When a crawler sticks in a duct, the crew drags it out by its cord. Please design the point on the vehicle where the cord's snap hook takes hold.

It sits against the underside of the frame, a 3.2 mm aluminium floor that lies 30 mm above the duct. Two M4 × 8 screws come down through that floor, 14 mm apart across the vehicle. The frame's tail ends 18 mm behind the line of these screws, and the hook must swing freely behind it; it needs an opening of at least 12 mm. The pull is 200 N, straight back and on the middle. Keep at least 20 mm above the duct floor, because seams stand up. The ducts are dusty and sometimes damp. 100 a year.

The pull is straight back, so a flat plate works in plain tension and needs no bend. Mild steel 4 mm thick stands up to a steel hook rubbing in it; it is laser-cut and zinc plated against damp.

The outline is a slot shape 26 mm wide and 56 mm long, with nothing to catch on seams. The hook's hole is 14 mm, centred 30 mm behind the screws, so its front edge lies 5 mm clear of the tail. Beside the hole two strips of 6 × 4 mm remain: 200/48 = 4 MPa. Wear decides here, not strength.

Both M4 holes are tapped in the plate itself, so no nuts hang below. An 8 mm screw passes 3.2 mm of floor, fills the 4 mm thread and ends 0.8 mm beyond it. The plate's underside stays 26 mm above the duct.

The model, in FreeCAD:

```python
"""Tether eye. z = 0 is its underside, 26 mm above the duct, and z points up; y points to the vehicle's tail, from an origin 190 mm ahead of the screws."""

import FreeCAD as App
import Part
from FreeCAD import Vector

TOW_T, TOW_W, TOW_SCREW_X, TOW_SCREW_Y, TOW_EYE_Y, TOW_EYE_D = 4, 26, 7, 190, 220, 14  # the tether pulls low and on the middle, so that the nose stays down
TOW_SCREWS = [(s * TOW_SCREW_X, TOW_SCREW_Y) for s in (1, -1)]


def tow_outline():
    r = TOW_W / 2
    right = Part.LineSegment(Vector(r, TOW_SCREW_Y, 0), Vector(r, TOW_EYE_Y, 0))
    tail = Part.Arc(Vector(r, TOW_EYE_Y, 0), Vector(0, TOW_EYE_Y + r, 0), Vector(-r, TOW_EYE_Y, 0))
    left = Part.LineSegment(Vector(-r, TOW_EYE_Y, 0), Vector(-r, TOW_SCREW_Y, 0))
    nose = Part.Arc(Vector(-r, TOW_SCREW_Y, 0), Vector(0, TOW_SCREW_Y - r, 0), Vector(r, TOW_SCREW_Y, 0))
    return Part.Face(Part.Wire([g.toShape() for g in (right, tail, left, nose)]))


eye = tow_outline().extrude(Vector(0, 0, TOW_T))
eye = eye.cut(Part.makeCylinder(TOW_EYE_D / 2, TOW_T + 2, Vector(0, TOW_EYE_Y, -1)))
for x, y in TOW_SCREWS:
    eye = eye.cut(Part.makeCylinder(4 / 2, TOW_T + 2, Vector(x, y, -1)))

result = eye
Part.show(result)
```
